Under a turning tray of urine tubes, something must catch drips and broken tubes before they reach a belt drive. Heights are above the seat at the shaft's axis.

- The seat is an aluminium bridge that slopes 3 degrees down toward +x, with M3 threads at x -54, y ±36. Their screws seal on PTFE washers, 8 mm across and 1 mm thick. The bridge ends at x 74, and the space beyond is free for a drain.
- A 44 mm shaft turns in the middle. Round it hangs a turning skirt, 77 mm inside and 84 outside, whose edge is 7 mm up; the ceiling inside it is 14 mm up. Liquid must not get to the shaft.
- The tray is 210 mm across, its underside 10 mm up. Drips fall from a loading hole 216 mm across.
- Three posts, 9.5 mm thick, stand on a radius of 119.5 mm.
- A bulkhead drain with M10 thread, a flange 14 mm across and 1 mm thick, and a gasket 0.4 mm thick when squeezed, goes in at x 95, y 0.
- Magnetic sensors below must read the tray's magnets through it.
- Urine, stain and cleaner; 200 a year.

The catcher is a ring-shaped trough, vacuum formed in PP. PP stands the liquids, lets the magnets' field through, and needs only a simple tool at this volume.

Its outer rim has a radius of 112 mm. The inside of that rim lies beyond the loading hole's edge, and the outside clears the posts by over 2 mm. The inner wall stands up round the shaft at 28 mm radius. At 11.5 mm high it reaches above the skirt's lower edge, so splashes would have to climb inside the skirt, yet it clears the ceiling by about 1 mm on the high side.

The floor is flat, because the seat already slopes. At the low end a sump 1.8 mm deep takes the drain. Flange and gasket together are 1.4 mm high, so the drain's mouth lies below the floor and little liquid stays.

Walls are 1.8 mm, with 5 degrees of draft and 4 mm outer edges for release. Rims are trimmed, and drain and screw holes drilled.

The part in OpenSCAD (millimetres):

```openscad
// Drip pan, drawn bottom up: its rim lies on z = 0, and the face that meets the seat on z = 11.5.

$fn = 96;

CLEAR_3 = 3.4;
DRAIN_AT = [95, 0];
DRAIN_D = 10.2;
PAN_R = [28, 112];
PAN_H = 11.5;
PAN_WALL = 1.8;
PAN_DRAFT = 5;
PAN_EDGE = 4;
SUMP_R = 11.5;
SUMP_DEPTH = 1.8;
SUMP_DRAFT = 30;
PAN_SCREWS = [[-54, -36], [-54, 36]];

eps = 0.01;


// Upright holes at spots (x, y), open at both ends.
module holes(d, spots, start, end) {
    for (spot = spots)
        translate([spot[0], spot[1], start - eps])
            cylinder(d = d, h = end - start + 2 * eps);
}


// The sump of a pan that lies bottom up, with its floor at the height top.
module sump(place, top, inset) {
    mouth = SUMP_R + inset * (tan(SUMP_DRAFT) - 1 / cos(SUMP_DRAFT));
    translate([place[0], place[1], top - eps])
        cylinder(
            r1 = mouth + eps * tan(SUMP_DRAFT),
            r2 = mouth - SUMP_DEPTH * tan(SUMP_DRAFT),
            h = SUMP_DEPTH + eps
        );
}


// Half section (r, z) of the ring, with its two top corners rounded.
module pan_profile(inset, below) {
    inner = PAN_R[0];
    outer = PAN_R[1];
    slope = tan(PAN_DRAFT);
    side = inset / cos(PAN_DRAFT);
    top = PAN_H - inset;
    edge = PAN_EDGE - inset;
    foot = below + 2 * edge;  // keeps the rounded lower corners under the rim

    intersection() {
        offset(r = edge, $fn = 48)
            offset(delta = -edge)
                polygon([
                    [inner + side - foot * slope, -foot],
                    [outer - side + foot * slope, -foot],
                    [outer - side - top * slope, top],
                    [inner + side + top * slope, top]
                ]);
        translate([0, -below])
            square([outer + 10, PAN_H + below + 1]);
    }
}


// The drip pan's ring, bottom up; with inset, the trough inside it.
module pan_body(inset = 0, below = 0) {
    rotate_extrude($fn = 240)
        pan_profile(inset, below);
    sump(DRAIN_AT, PAN_H - inset, inset);
}


difference() {
    pan_body();
    pan_body(PAN_WALL, eps);
    holes(DRAIN_D, [DRAIN_AT], 0, PAN_H + SUMP_DEPTH);
    holes(CLEAR_3, PAN_SCREWS, 0, PAN_H);
}
```
